A film coater presses its rod down by gravity. Each of its two arms carries one of these weights on an M6 stem, plus a shorter one that is screwed up against its outer end to lock it.

- Mass 120 to 135 g.
- The stem stands 72 out of the arm. By hand, the weight's inner end must be settable anywhere from 0 to 32 from the arm, and stay there.
- With the arm thrown back, the edge of a steel block lies 14.5 from the stem's axis. In use the bed's side is 17 from it.
- Someone may lean on it with 100 N.
- It is handled with wet gloves and wiped with solvent.
- 400 a year.

The block's edge allows a radius of 14.5, so I take 13, which leaves 1.5. At 26 in diameter and 32 long, stainless steel weighs about 127 g. Aluminium of that size would be a third of it. Type 303 is chosen because it turns and taps easily, and it is passivated.

The M6 thread runs only through the outer 12 mm; the other 20 mm is bored to 6.6, clear of the stem. Tapping all 32 mm would be more than five diameters deep. Two diameters hold well, and they lie right next to the locking weight, which jams against that end.

At the farthest setting the thread sits between 52 and 64 from the arm, still fully on the stem. Both ends have 0.5 chamfers for the hand.

The model, in FreeCAD:

```python
"""Weight."""

import FreeCAD as App
import Part
from FreeCAD import Vector

M6 = 6
CLEARANCE = {3: 3.4, 4: 4.5, 5: 5.5, 6: 6.6, 8: 9}  # ISO 273, medium
LEAD_IN = 0.5  # chamfer on the outer edge of both ends
WEIGHT_D = 26
WEIGHT_L = 32
WEIGHT_THREAD = 12

body = Part.makeCylinder(WEIGHT_D / 2, WEIGHT_L)
body = body.makeChamfer(LEAD_IN, [e for e in body.Edges if isinstance(e.Curve, Part.Circle)])
body = body.cut(Part.makeCylinder(M6 / 2, WEIGHT_L + 2, Vector(0, 0, -1)))
body = body.cut(Part.makeCylinder(CLEARANCE[M6] / 2, WEIGHT_L - WEIGHT_THREAD))

result = body
Part.show(result)
```
